Background: a contest robot feels its opponent with a soft rod on each side. The rod's holder swings about an upright pin, and this part carries the pin out from the chassis.

Datum: the axis of a horizontal cross axle fixed in the chassis, 4.7 across with 1.84 ribs.
- Two half bushes on that axle leave a gap of 8.2 mm for the part.
- The upright pin stands 16 mm outboard of the axle. Its shank is 4.72 across and must turn freely; its head, 5.5 across and 0.8 thick, comes from below.
- The swinging holder's underside is 4.2 mm above the axle's axis.
- The part must not turn on the axle. Load: a rod and holder of about 5 g, and a return torque of 0.02 N m about the pin.
- It should be useful in other builds on an 8 mm grid.
- Needed: 2 a year.

The two holes run at right angles, so this is a block and not a flat beam. I print it in tough resin with the pin holes upright, since the pin must turn in a round hole.

The cross hole grips the axle by its ribs and keeps the bracket level. The block is 7.8 wide, which leaves 0.4 mm in all between the bushes. It is 7.6 high, so its top is 3.8 above the axle and the holder passes 0.4 clear.

The pin's hole is 4.9, giving the 4.72 shank 0.18 mm of play. A 6.1 counterbore takes the head. A second pin hole halfway along serves other builds.

Both ends are rounded, each about its own hole: in plan at the pin, and in side view at the axle. The loads are far too small to set any wall.

The part in CadQuery (millimetres):

```python
"""Whisker bracket, z up. The origin is in the upright pin's hole, level with the axle; the axle lies along y at x = 16, so outboard is -x."""

from math import radians, sqrt, tan
import cadquery as cq

PITCH = 8.0
PLAY = 0.1  # off both sides and the pin's end; twice that off the top, the underside and the axle's end
HOLE_D = 4.9
CBORE_D, CBORE_H, LEAD_IN = 6.1, 0.9, 0.2  # for the collar and the barbs of a stock pin
WIDE = PITCH - 2 * PLAY  # one module
AXLE_D, AXLE_RIB = 4.7, 1.84
CROSS_GRIP, CROSS_TAPER = 0.08, 0.5  # a cross hole is this much under its axle at its waist, and opens toward both mouths by so many degrees


def cross(plane, span, rib):
    r, h = span / 2, rib / 2
    e = sqrt(r**2 - h**2)
    return (
        plane.moveTo(e, -h)
        .threePointArc((r, 0), (e, h))
        .lineTo(h, h)
        .lineTo(h, e)
        .threePointArc((0, r), (-h, e))
        .lineTo(-h, h)
        .lineTo(-e, h)
        .threePointArc((-r, 0), (-e, -h))
        .lineTo(-h, -h)
        .lineTo(-h, -e)
        .threePointArc((0, -r), (h, -e))
        .lineTo(h, -h)
        .close()
    )


def cross_socket(x, depth=PITCH / 2):
    """One end of a cross hole along y: tight at y = 0, opening to its mouth at y = -depth."""
    ease = 2 * depth * tan(radians(CROSS_TAPER)) - CROSS_GRIP
    waist = cross(cq.Workplane("XZ", origin=(x, 0, 0)), AXLE_D - CROSS_GRIP, AXLE_RIB - CROSS_GRIP)
    return cross(waist.workplane(offset=depth), AXLE_D + ease, AXLE_RIB + ease).loft()


def hole_mouth():
    """(radius, depth) from a face into a pin hole: a counterbore and a lead-in."""
    return [(0, -PLAY), (CBORE_D / 2, -PLAY), (CBORE_D / 2, CBORE_H), (HOLE_D / 2 + LEAD_IN / 2, CBORE_H), (HOLE_D / 2, CBORE_H + LEAD_IN)]


def pin_hole(length=WIDE):
    """A pin hole along z, with a counterbore at each end."""
    half = [(r, length / 2 - depth) for r, depth in hole_mouth()]
    return (
        cq.Workplane("XZ")
        .polyline([(r, -z) for r, z in half] + half[::-1])
        .close()
        .revolve(360, (0, 0, 0), (0, 1, 0))
    )


reach = 2 * PITCH

plan = cq.Workplane("XY").center(reach, 0).slot2D(2 * reach + WIDE, WIDE).extrude(WIDE / 2, both=True)
tall = WIDE - 2 * PLAY
side = (
    cq.Workplane("XZ")
    .center(reach / 2 - PITCH / 2, 0)
    .slot2D(reach + PITCH + tall, tall)
    .extrude(PITCH, both=True)
)
piece = plan.intersect(side)

socket = cross_socket(reach)
piece = piece.cut(socket).cut(socket.mirror("XZ"))
for k in range(2):
    piece = piece.cut(pin_hole().translate((k * PITCH, 0, 0)))

result = piece
```
